A control cabinet's door presses a hollow rubber seal against the cabinet's front. Along the top and bottom edges, the seal needs a firm bed on the door's inner face.

- Space between the door's sheet and the cabinet's front: 20, of which the squeezed seal takes 8.
- Seal: 12 wide, self-adhesive. It pushes back with 40 N per metre when squeezed by 1.5; at least 1 mm must remain everywhere.
- The bed runs between two upright members, 664 apart.
- The door is 2 mm sheet steel, and the bed is joined to it permanently.
- Two per cabinet, 80 a year.

The space leaves 12 of depth and the seal is 12 wide, so a 12 mm square tube fills both. I take S235 with 1.5 mm walls, which welds to the door's sheet, and saw it to 664.

The question is whether it is stiff enough. The seal pushes with 40 x 0.664 = 27 N. On its own between its ends, the tube has I = (12⁴ − 9⁴) / 12 = 1,180 mm⁴ and bends 5 x 27 x 664³ / (384 x 210,000 x 1,180) = 0.4 mm. That leaves 1.1 of the 1.5 mm squeeze at the middle, before the door's sheet helps.

It has no holes; stitch welds hold it, and it is powder coated with the door.

The part in build123d (millimetres):

```python
"""Door rail."""

from build123d import *

CABINET_W = 700
SEAL_W = 12
SEAL_INSET = 6
DOOR_FRAME_W = CABINET_W - 2 * SEAL_INSET
DOOR_FRAME_WALL = 1.5


def tube_section(plane, w, h, wall, r):
    with BuildSketch(plane) as section:
        RectangleRounded(w, h, r)
        RectangleRounded(w - 2 * wall, h - 2 * wall, r - wall, mode=Mode.SUBTRACT)
    return section.sketch


length = DOOR_FRAME_W - 2 * SEAL_W

with BuildPart() as tube:
    extrude(tube_section(Plane.YZ, SEAL_W, SEAL_W, DOOR_FRAME_WALL, 2), amount=length / 2, both=True)

result = tube.part
```
